A drone's landing leg, a 12 mm carbon tube, has to be held upright under a metal motor mount. Measure from the point where the leg's axis meets the arm's. The mount has a keel 21 mm wide with its underside at −11 mm, and side rails 28 mm across from −1.5 to +3.5 mm. A lug on it begins 23 mm outboard. The leg's top stands in the mount's own recess at −9.5 mm, which takes the 300 N of a landing; this part takes the 50 N of sideways drift at the foot, 145 mm down, from any direction. Two flat strips, 31 mm long, press on the rails and on this part from above, with 3.4 mm holes 6 mm inboard and 10 mm outboard, 20 mm to each side. It is used outdoors, and 1,200 are made a year.

Only side load reaches this part, so solid PETG is enough. It is printed standing on its inboard end: the layers then run along the leg, and bending does not pull them apart.

The bore is 12.4 mm, for a bonded leg, and holds it over 25 mm below the keel with 3.8 mm of wall. A rib 8 mm wide stiffens it along the arm.

Above, the body flares round the keel into a flange 6 mm thick and 52 mm wide. The thinnest neck, at the rail's corner, is 3 mm. Drift gives about 7.1 N m there. Across the arm, the socket tips on the keel's edge and hangs from the far strip, which bears on its rail 24 mm away: that is 300 N on the neck's 95 mm², or 3 MPa of direct pull. The strip bears about 2.4 mm inside the neck's middle, which bends the neck with another 15 MPa (300 N × 2.4 mm on 48 mm³). Along the arm, drift bends both necks lengthwise with about 7 MPa, and the strips' pull, about 180 N a side, adds 11 MPa in the same way. Either way the neck sees about 18 MPa, and PETG yields at about 45 MPa.

The flange lies 0.5 mm below the rails' tops, with a 2 mm heel along each outer edge. Each strip therefore bears on rail and heel, and its screws draw the socket up against the keel. Hexagonal pockets underneath keep the nuts from turning.

The part in FreeCAD (millimetres):

```python
"""Leg socket."""

import math

import FreeCAD as App
import Part
from FreeCAD import Vector

M3_CLEAR = 3.4
RAIL_W, RAIL_TOP, KEEL_W, KEEL_Z = 28, 3.5, 21, -11
TABLE_TOP = 2.5
TABLE_T = 4
LEG_D = 12
SADDLE_X, SADDLE_L, SADDLE_W = 2, 31, 52
FLANGE_TOP = RAIL_TOP - 0.5
FLANGE_T = 6
HEEL_W = 2
SOCKET_D, SOCKET_BORE, SOCKET_END = 20, LEG_D + 0.4, -36
SADDLE_FLANK = [(7, -21), (15, -12.5), (17, FLANGE_TOP - FLANGE_T)]  # half width and height; it flares from the socket round the mount's keel to the flange
LEG_SCREW_X, LEG_SCREW_Y, NUT_POCKET = (-6, 10), 20, 2.4


def prism(corners, direction):
    """The closed polygon through corners, extruded along direction."""
    return Part.Face(Part.makePolygon([*corners, corners[0]])).extrude(direction)


def both_sides(half):
    """The corners of the half at the positive side, and their mirror images."""
    return [*half, *[(-y, z) for y, z in half[::-1]]]


LEG_SCREWS = [(x, y) for x in LEG_SCREW_X for y in (-LEG_SCREW_Y, LEG_SCREW_Y)]

under, keel = FLANGE_TOP - FLANGE_T, KEEL_Z - 3
front, back = SADDLE_X - SADDLE_L / 2, SADDLE_X + SADDLE_L / 2

saddle = Part.makeBox(SADDLE_L, SADDLE_W, RAIL_TOP - under, Vector(front, -SADDLE_W / 2, under))
saddle = saddle.makeFillet(2, [e for e in saddle.Edges if e.BoundBox.ZLength > 1])
# leaves a heel under each clamp strip
saddle = saddle.cut(Part.makeBox(SADDLE_L, SADDLE_W - 2 * HEEL_W, RAIL_TOP - FLANGE_TOP,
                                 Vector(front, -SADDLE_W / 2 + HEEL_W, FLANGE_TOP)))

cradle = prism([Vector(front, y, z) for y, z in both_sides(SADDLE_FLANK)], Vector(SADDLE_L, 0, 0))
socket = Part.makeCylinder(SOCKET_D / 2, keel - SOCKET_END, Vector(0, 0, SOCKET_END))
collar = Part.makeCone(SOCKET_D / 2 - 0.5, SOCKET_D / 2 + 0.9, 7, Vector(0, 0, keel - 7))
rib_corners = [(front, keel), (front, SOCKET_END + 2), (front + 2, SOCKET_END), (7, SOCKET_END), (back, keel)]
rib = prism([Vector(x, -4, z) for x, z in rib_corners], Vector(0, 8, 0))
part = saddle.fuse(cradle).fuse(socket).fuse(collar).fuse(rib).removeSplitter()

for width, z in ((KEEL_W + 0.4, KEEL_Z), (RAIL_W + 0.4, TABLE_TOP - TABLE_T - 0.3)):
    part = part.cut(Part.makeBox(2 * SADDLE_L, width, 20, Vector(-SADDLE_L, -width / 2, z)))
part = part.cut(Part.makeCylinder(SOCKET_BORE / 2, -SOCKET_END, Vector(0, 0, SOCKET_END)))
part = part.cut(Part.makeCone(SOCKET_BORE / 2 + 0.6, SOCKET_BORE / 2, 0.6, Vector(0, 0, SOCKET_END)))

nut_r = 2.85 / math.cos(math.radians(30))
for x, y in LEG_SCREWS:
    part = part.cut(Part.makeCylinder(M3_CLEAR / 2, 2 * FLANGE_T, Vector(x, y, -FLANGE_T)))
    # trapped nuts
    hexagon = [Vector(x + nut_r * math.cos(math.radians(a)), y + nut_r * math.sin(math.radians(a)), under)
               for a in range(0, 360, 60)]
    part = part.cut(prism(hexagon, Vector(0, 0, NUT_POCKET)))

result = part.removeSplitter()
Part.show(result)
```
